- Closes a drone's computer case, lets its blower breathe, and carries the balls by which site cameras find the craft.
- Datum: the middle of the case's rim. The rim is 115 x 111 mm with 5 mm corners and a 1.8 mm wall. A rib 6 mm wide stands 2.2 mm inward at the middle of the front wall.
- The computer's board lies on four threaded M3 bosses at 95 x 90.4 mm, its top 23.9 mm below the rim. The lid should hold it down.
- The blower's top is 2.5 mm below the rim, in the middle; its eye is 36 mm across. The computer gives off 28 W.
- Four 22 mm balls have blind bores of 5.3 x 7 mm. Their pattern must show which way the craft faces, so the lid must fit one way only.
- Rotor tips sweep to 117 mm from the middle on the diagonals, near this level.
- Two a year.

Stalks, slots, posts and a raised crown in one piece suit nylon powder printing: it needs no supports, and two a year pay for no mould.

The skin is 1.5 mm thick. A crown of 96 x 74 mm rises 6 mm to give the blower room above its eye. Nine slots of 3 x 36 mm open 955 mm², close to the 1,018 mm² of the eye, and five more lie in the crown's slopes, three in front and two behind.

Four hollow posts reach down to the board. An M3 screw in each clamps lid and board together, so the board needs no screws of its own.

Three balls stand at (±70, -55) and (-70, 55), the fourth at (28, 68). That pattern has no symmetry. The outermost ball reaches 100 mm from the middle, 17 mm inside the rotor tips. A 1.5 mm lip centres the lid with 0.4 mm to spare all round, and its one gap fits over the case's rib.

The rear slope has no slot at x = 24, because the fourth ball's stalk has its root there. A slot would cut 2 mm out of the stalk's 6 mm and leave 3.4 mm above the cut, with a third of the bending strength. A knock of 10 N on the ball, 32 mm out, would then give some 46 MPa, and printed nylon breaks at about 48. The whole stalk sees 15 MPa.

The part in build123d (millimetres):

```python
"""Computer lid."""

from build123d import *

M3_CLEAR = 3.4
SLIP = 0.4
CASE, CASE_CORNER, CASE_WALL = (115, 111, 31.5), 5, 1.8
NUC_HOLES = (95, 90.4)
NUC_Z = 6
NUC_T = 1.6
LID_KEY = (6, 2.2)  # a rib in the case and a gap in the lip let the lid and its markers go on one way only
LID_T, CROWN, CROWN_H, CROWN_SLOPE, CROWN_CORNER = 1.5, (96, 74), 6, 35, 10
CROWN_SLOTS, CROWN_SLOT, CROWN_SLOT_PITCH, CROWN_SLOT_Z = 3, (18, 2), 24, 3.5
LID_POST_D, LID_POST_BORE, LID_POST_FLOOR = 8.5, 6, 3
INTAKES, INTAKE, INTAKE_PITCH = 9, (3, 36), 6  # over the blower
MARKER_D, MARKER_Z, STALK_D, PEG_D, PEG_L = 22, 7.5, 6, 5, 7
MARKERS = (((-44, -31), (-70, -55)), ((44, -31), (70, -55)), ((-44, 31), (-70, 55)), ((22, 33), (28, 68)))  # root of the stalk, middle of the ball
BASE = (Align.CENTER, Align.CENTER, Align.MIN)
CUT = Mode.SUBTRACT


def corners(width, height, x=0, y=0):
    """The four places of a rectangular pattern about x, y."""
    return [(x + i * width / 2, y + j * height / 2) for i in (-1, 1) for j in (-1, 1)]


def barrel(d, start, end, axis=Location(), mode=Mode.ADD):
    """A round boss or bore from start to end along an axis."""
    with Locations(axis * Pos(0, 0, start)):
        Cylinder(d / 2, end - start, align=BASE, mode=mode)


def stalk(root, ball):
    """The axis of a marker's stalk, pointing from the middle of the ball back to the lid."""
    centre = Vector(*ball, MARKER_Z)
    way = Vector(*root, LID_T + STALK_D / 2 + 0.2) - centre
    return Plane(centre, z_dir=way).location, way.length


post_foot = NUC_Z + NUC_T - CASE[2]
with BuildPart() as lid:
    with BuildSketch():
        RectangleRounded(*CASE[:2], CASE_CORNER)
    extrude(amount=LID_T)
    with BuildSketch(Plane.XY.offset(LID_T)):
        RectangleRounded(*CROWN, CROWN_CORNER)
    extrude(amount=CROWN_H, taper=CROWN_SLOPE)
    for root, ball in MARKERS:
        axis, length = stalk(root, ball)
        barrel(STALK_D, MARKER_D / 2, length, axis)
        barrel(PEG_D, MARKER_D / 2 - PEG_L, MARKER_D / 2, axis)
    with BuildSketch():
        RectangleRounded(CROWN[0] - 2 * LID_T, CROWN[1] - 2 * LID_T, CROWN_CORNER - LID_T)
    extrude(amount=CROWN_H, taper=CROWN_SLOPE, mode=CUT)
    with BuildSketch():
        with GridLocations(INTAKE_PITCH, 0, INTAKES, 1):
            SlotOverall(INTAKE[1], INTAKE[0], rotation=90)
    extrude(amount=LID_T + CROWN_H, mode=CUT)
    with BuildSketch(Plane.XZ):  # slots in the crown's front slope
        with Locations((0, CROWN_SLOT_Z)), GridLocations(CROWN_SLOT_PITCH, 0, CROWN_SLOTS, 1):
            SlotOverall(*CROWN_SLOT)
    extrude(amount=CROWN[1] / 2, mode=CUT)
    with BuildSketch(Plane.XZ):  # one fewer in the rear slope, where the fourth ball's stalk has its root
        with Locations((-CROWN_SLOT_PITCH / 2, CROWN_SLOT_Z)), GridLocations(CROWN_SLOT_PITCH, 0, CROWN_SLOTS - 1, 1):
            SlotOverall(*CROWN_SLOT)
    extrude(amount=-CROWN[1] / 2, mode=CUT)
    with BuildSketch():  # a lip locates it in the case
        RectangleRounded(*(size - 2 * CASE_WALL - 2 * SLIP for size in CASE[:2]), CASE_CORNER - CASE_WALL)
        RectangleRounded(*(size - 2 * CASE_WALL - 2 * SLIP - 2 * LID_T for size in CASE[:2]), LID_T, mode=CUT)
        with Locations((0, CASE_WALL - CASE[1] / 2)):
            Rectangle(LID_KEY[0] + 4 * SLIP, 4 * LID_KEY[1], mode=CUT)
    extrude(amount=-LID_T)
    with Locations(*corners(*NUC_HOLES)):  # hollow posts press the board on its bosses
        barrel(LID_POST_D, post_foot, 0)
        barrel(LID_POST_BORE, post_foot + LID_POST_FLOOR, LID_T, mode=CUT)
        barrel(M3_CLEAR, post_foot, 0, mode=CUT)

result = lid.part
```
